In each shin of a walking robot a crank moves the ankle through one straight link, 4,000 a year in all. The link joins two parallel steel pins 110 mm apart, each running in a flanged plain bush that is pressed into the link: 14 mm outside and 7 mm long, including a 1 mm flange of 20 mm diameter with a 1 mm radius under it, both flanges on the same side. It pulls with 2.0 kN at every loaded step, and could see 4.2 kN either way if the drive stalls at its peak at the end of travel. Dust and grease get at it, but no rain.

It is a plain two-force bar, so a flat strip with an eye at each end does the job. I have it cut by water jet from 7075-T6: a laser melts the edge and leaves fine cracks in this alloy, which the pull of every step could open further. Both eyes are then reamed in one set-up, which holds the 110 mm between them.

The thickness is 6 mm, the length of a bush under its flange. Each eye is 20 mm across, which leaves 3 mm round the bush. That is the weakest section: about 35 mm² on both sides together, so 58 MPa at each step and 120 at a stall. The 10 mm wide shank sees 4,200/60 = 70 MPa.

In compression the strip would buckle flatwise at π² × 71,000 × 180/110² = 10 kN, more than twice the stall load. Fillets of 4 mm lead the shank into the eyes. Each bore has a 1.2 mm chamfer on the flange side, so the bush's radius doesn't hold its flange off the face.

The model, in CadQuery:

```python
"""Ankle link."""

import cadquery as cq

ANKLE_LINK = 110
LINK_W = 10
BUSH_CHAMFER = 1.2
EYE_WALL = 2.5

length = ANKLE_LINK
eye = 14  # flanged wrapped bushes, ISO 3547
thickness = 6
lead_in = BUSH_CHAMFER
eyes = [(0, 0), (0, length)]

part = (
    cq.Workplane("XY")
    .center(0, length / 2)
    .rect(LINK_W, length)
    .extrude(thickness)
    .union(
        cq.Workplane("XY")
        .pushPoints(eyes)
        .circle(eye / 2 + max(EYE_WALL, thickness / 2))
        .extrude(thickness)
    )
)
part = (
    part.edges("|Z")
    .filter(lambda e: abs(abs(e.Center().x) - LINK_W / 2) < 0.01)
    .fillet(4)
)
part = (
    part.faces(">Z")
    .workplane(origin=(0, 0, thickness))
    .pushPoints(eyes)
    .cskHole(eye, eye + 2 * lead_in, 90)
)

result = part
```
